- Turns a crank's swing into the 20 mm stroke of one switch deck's contact carrier.
- Datum: crank axis; y is up. The carrier's post, 18 x 11 mm at its root and tapered to 17.7 x 10.7 mm at the slide, stands within x = -136.5 to -118.5 when open and moves right to close.
- The crank has an 8 mm roller at 28 mm radius, standing at 135° in the off position. Swinging to 45° closes this deck: the first half of the swing must move nothing, the second half 20 mm. Opening needs the same free play.
- Swinging the other way, to 225° or if forced to 232°, closes another deck; this one must stay held open.
- Four 5.9 mm guide pins stand at x = -112 and -46, y = ±14. The carrier may overrun by 2.5 mm.
- The lane is 3.4 mm thick.
- Two M6 bolts pass through it at x = -35, y = ±39, and the shaft, up to 18.5 mm across, at the datum. In one of the two decks a 12 mm stop pin also stands in it, at x = 17, y = -17.
- If a contact welds, the roller pushes with 780 N at y = 28.
- 6,000 cycles; 24,000 pieces a year.

All the timing lies in one flat outline, so the slide is blanked from 3 mm C45 and hardened to 42 HRC for the roller and guide pins that rub on its edges.

- **Window:** 27.6 mm between its flanks. Less the 8 mm roller, that leaves 19.6 mm of free movement, or 45° of crank. The remaining 45° drives the carrier 20 mm.
- **Holding arc:** its radius is 32.05 mm about the crank axis, and the roller's outer edge runs at 32. While the other deck closes, the roller blocks this slide from moving right.
- **Tail:** 21.8 mm wide, with 0.15 mm to each guide pin. The pins take the tilt from the off-centre push, so the carrier's post is only pushed and pulled.
- **Clearance:** at 2.5 mm overrun on closing, the arc clears the shaft by 0.3 mm. At the same overrun on opening, the slanted corner clears the upper bolt by only 0.18 mm. That bolt can shift 0.3 mm in its 6.6 mm holes, so the two can touch: the corner must be cut back by 0.5 mm.
- **Neck:** about 11.5 mm wide beside the tail. A welded contact gives 780 N x 16 mm / 66 mm³ = 190 MPa there, which hardened C45 carries easily.

CAD program (build123d, mm):

```python
"""Slide. Links a carrier to its crank. The window gives 45 degrees of free play; the arc holds the deck open.

Its tail runs between four guide pins, which take the crank's couple, so that the carrier's post is only pushed and pulled."""

from math import cos, radians, sin
from build123d import *

CUT = Mode.SUBTRACT
SIDES = (1, -1)


def polar(radius, angle, about=(0, 0)):
    return about[0] + radius * cos(radians(angle)), about[1] + radius * sin(radians(angle))


PLAY = 0.3  # above and below the post's 11 mm root size; its taper makes this 0.45 at the slide
DECK_X = -112
STROKE, OVERRUN = 20, 2.5
POST_LEFT = -24.5
POST_RIGHT = -6.5
POST_W = 11
SLIDE_T = 3
WAY_X = (0, 66)
WAY_Y = 14
WAY_PIN = 6
WAY_PLAY = 0.2
THROW, OVERSWING = 90, 7
CRANK_R = 28
CRANK_ANGLE = 135
CRANK_ROLLER = 8
SLIDE_RIM, SLIDE_HOOK, SLIDE_END, SLIDE_KNEE, SLIDE_HALF = 13, 10, 6, 26.5, 31


def rect(z, x0, x1, y0, y1, r=0):
    with BuildSketch(Plane.XY.offset(z), mode=Mode.PRIVATE) as sketch:
        with Locations(((x0 + x1) / 2, (y0 + y1) / 2)):
            Rectangle(abs(x1 - x0), abs(y1 - y0))
        if r:
            fillet(sketch.vertices(), r)
    return sketch.sketch


def circles(z, diameter, *centres):
    with BuildSketch(Plane.XY.offset(z), mode=Mode.PRIVATE) as sketch:
        with Locations(*(centres or [(0, 0)])):
            Circle(diameter / 2)
    return sketch.sketch


def eased(profile, r):
    """A level sketch with its sharp corners rounded."""
    def sharp(vertex):
        ways = [edge.tangent_at(end) for edge in edges for end in (0, 1) if (edge @ end - vertex.center()).length < 0.001]
        return ways[0].cross(ways[1]).length > 0.05

    z = profile.vertices()[0].Z
    with BuildSketch(Plane.XY.offset(z), mode=Mode.PRIVATE) as sketch:
        add(Pos(0, 0, -z) * profile)
        edges = sketch.edges()
        fillet(sketch.vertices().filter_by(sharp), r)
    return sketch.sketch


pin_x, pin_y = polar(CRANK_R, CRANK_ANGLE)
track, tail = CRANK_ROLLER / 2 + 0.05, WAY_Y - (WAY_PIN + WAY_PLAY) / 2
closing, inner = -pin_x + CRANK_ROLLER / 2 - STROKE, CRANK_R + track
top, right, hook = inner + SLIDE_RIM, closing + SLIDE_HOOK, pin_y - CRANK_ROLLER / 2
left, jamb = DECK_X + POST_LEFT - SLIDE_END, DECK_X + WAY_X[1] + WAY_PIN / 2 + OVERRUN
horn = polar(inner, CRANK_ANGLE + THROW + OVERSWING + 1)[0]
web = [(left, tail), (left, -tail), (jamb, -tail), (jamb, -SLIDE_KNEE), (jamb + SLIDE_HALF - SLIDE_KNEE, -SLIDE_HALF), (horn, -SLIDE_HALF),
       (horn, hook), (right, hook), (right, top - SLIDE_HOOK), (closing, top), (jamb + top - SLIDE_KNEE, top), (jamb, SLIDE_KNEE), (jamb, tail)]
with BuildPart() as slide:
    with BuildSketch(mode=Mode.PRIVATE) as blank:
        Polygon(*web, align=None)
        fillet([blank.vertices().sort_by_distance((jamb, s * tail))[0] for s in SIDES], WAY_PIN / 2)
        add(circles(0, 2 * inner) & rect(0, -top, closing - track, -top, top), mode=CUT)
        add(rect(0, pin_x - track, closing, 0, inner, CRANK_ROLLER / 2 - 0.5), mode=CUT)
    extrude(eased(blank.sketch, SLIDE_T / 2), SLIDE_T)
    extrude(rect(0, DECK_X + POST_LEFT, DECK_X + POST_RIGHT, -POST_W / 2 - PLAY, POST_W / 2 + PLAY, SLIDE_T / 2), SLIDE_T, mode=CUT)

result = slide.part
```
